- A support under the end seam of a drone's battery hatch. It carries a foam strip and one latch.
- Datum: the line between two posts with M4 threads, 340 mm apart; x points away from the hatch's middle.
- The seam runs parallel to that line at x = 28. The strip under it is 14 mm wide, 388 mm long and 4.5 mm thick; the shell lies 3 mm above this part.
- The latch hangs underneath, 188 mm from the middle, on M3 screws at x = 5 and 15. Its strike drops in just beyond x = -13, so stay clear there. At the other end of the hatch the latch is on the opposite hand.
- Fully squeezed, the foam pushes down with 43 N.
- It keeps out dust; the drone flies dry.
- Yearly need: 20.

Everything here sits on one level, so a flat plate will do: 1.5 mm 7075, laser-cut, 400 x 53 mm. It starts at x = -13, where the strike needs its room, and reaches x = 40, past the foam. Latch holes at both ends let one part serve either end of the hatch. The latch hangs only 18 mm outside a post, so its pull hardly bends the plate.

The middle is the weak point. Two slots of 82 x 20 mm lighten the plate and leave a section of 33 x 1.5 mm. Over 340 mm the full 43 N would bend that by about 30 mm, so the foam can't build up its full pressure there. It seals near the posts and merely touches in between. I accept that against dust. Against rain the plate would need a folded edge or a third post.

CAD program (build123d, mm):

```python
"""Hatch bow."""

from build123d import *

CLEAR = {3: 3.4, 4: 4.5, 5: 5.5, 6: 6.6, 8: 9}
DECK = 1.5
BOW_X, BOW_POST_AT, BOW_W = (325, 378), (338, 170), 400  # bows under the hatch's ends
LATCH_Y = -188
LATCH_SCREWS = (343, 353)


def both_ways(values):
    return [s * v for v in values for s in (-1, 1)]


with BuildPart() as bow:
    with BuildSketch():
        with Locations((sum(BOW_X) / 2 - BOW_POST_AT[0], 0)):
            RectangleRounded(BOW_X[1] - BOW_X[0], BOW_W, 6)
        with GridLocations(1, 2 * BOW_POST_AT[1], 1, 2):
            Circle(CLEAR[4] / 2, mode=Mode.SUBTRACT)
        with Locations(*[(x - BOW_POST_AT[0], y) for x in LATCH_SCREWS for y in both_ways([LATCH_Y])]):
            Circle(CLEAR[3] / 2, mode=Mode.SUBTRACT)
        with GridLocations(1, 92, 1, 2), Locations((4, 0)):
            SlotOverall(82, 20, rotation=90, mode=Mode.SUBTRACT)
    extrude(amount=DECK)

result = bow.part
```
